Pilots sometimes bolt an action camera to the top of their racing quadcopter. This part gives each of the cradle's two screws a thread in the thin nylon crown.

- Crown: 4.7 mm thick here, with a flat outer face that the cradle sits on. It can be bored and pocketed from inside to suit.
- Screw: M3, entering up to 5 mm from the outer face, square to it.
- Room: 11 mm across and 10 mm inward from the outer face. At the rear one of the two places, only 3.7 mm is free behind the screw's axis, where the tip of an antenna screw ends.
- Load: 7 N towards the craft in a hard climb, plus the screw's own pull and tightening torque.
- With the camera off, the open hole must let no water into the electronics.
- Needed: 600 a year.

The screw pulls outward, so the part goes in from inside and bears on the crown with a flange, 9.5 mm across and 1.5 thick. Glue then only beds and seals it. Two flats, 6.6 mm apart, sit in a matching pocket and take the tightening torque. They face fore and aft, 3.3 mm from the axis, and so clear the antenna screw too. The pocket is 1.5 mm deep and leaves 3.2 mm of nylon.

The barrel is 5.6 mm across and ends 0.3 mm below the outer face. The cradle lands on the crown, so that the screw clamps nylon between cradle and flange instead of pulling the bush through its glue.

Ending 0.1 mm below would be too little for that. The crown is printed, and where its 3.2 mm comes out 0.2 mm thin such a barrel would stand 0.1 mm proud, the cradle would land on it and the glue would carry the load. At 0.3 mm the barrel still ends 0.1 mm below the face there.

The hole is blind. M3 thread runs 5 mm deep and the drilling 6.8 mm, with over 1 mm of metal left at the end, so it can't leak. The longest screw enters the barrel by 4.7 mm, or 4.9 mm where the crown is thin, and so never runs out of thread.

It is turned from 7075-T6 bar, which holds a small thread through many refits; only the flats are milled.

The model, in build123d:

```python
"""Ring fitting. A blind bush tapped M3, bedded in epoxy; z = 0 is the face of its flange, which lies inside the crown."""

from build123d import *

M3_CORE = 2.5
FITTING_D, FITTING_GRIP, FITTING_SUNK = 5.6, 3.2, 0.3  # the cradle bears on the crown, even one printed 0.2 thin, and clamps it against the flange
FITTING_FLANGE, FITTING_FLATS, FITTING_FLANGE_T = 9.5, 6.6, 1.5  # its flats lie in a pocket of the crown
FITTING_TAIL_D, FITTING_TAIL, FITTING_THREAD, FITTING_DRILLED = 4.8, 5.8, 5, 6.8  # closed at its inner end


def turned(*outline):
    """A solid of revolution about Z from (radius, z) corners."""
    with BuildPart() as part:
        with BuildSketch(Plane.XZ):
            Polygon(*outline, align=None)
        revolve(axis=Axis.Z)
    return part.part


def upright(sketch, start, end):
    with BuildPart() as part:
        with BuildSketch(Plane.XY.offset(start)):
            add(sketch)
        extrude(amount=end - start)
    return part.part


def fitting_flange(grow=0.0):
    with BuildSketch() as flange:
        Circle(FITTING_FLANGE / 2 + grow)
        Rectangle(2 * FITTING_FLANGE, FITTING_FLATS + 2 * grow, mode=Mode.INTERSECT)
    return flange.sketch


r, top = FITTING_D / 2, FITTING_GRIP - FITTING_SUNK
tail, thread, drilled = FITTING_TAIL_D / 2, top - FITTING_THREAD, top - FITTING_DRILLED
with BuildPart() as bush:
    add(upright(fitting_flange(), -FITTING_FLANGE_T, 0))
    add(turned((0, -FITTING_TAIL), (tail - 0.3, -FITTING_TAIL), (tail, 0.3 - FITTING_TAIL), (tail, 0), (r, 0), (r, top - 0.3), (r - 0.3, top), (0, top)))
    add(turned((0, top), (1.5, top), (1.5, thread), (M3_CORE / 2, thread), (M3_CORE / 2, drilled), (0, drilled - 0.75)), mode=Mode.SUBTRACT)

result = bush.part
```
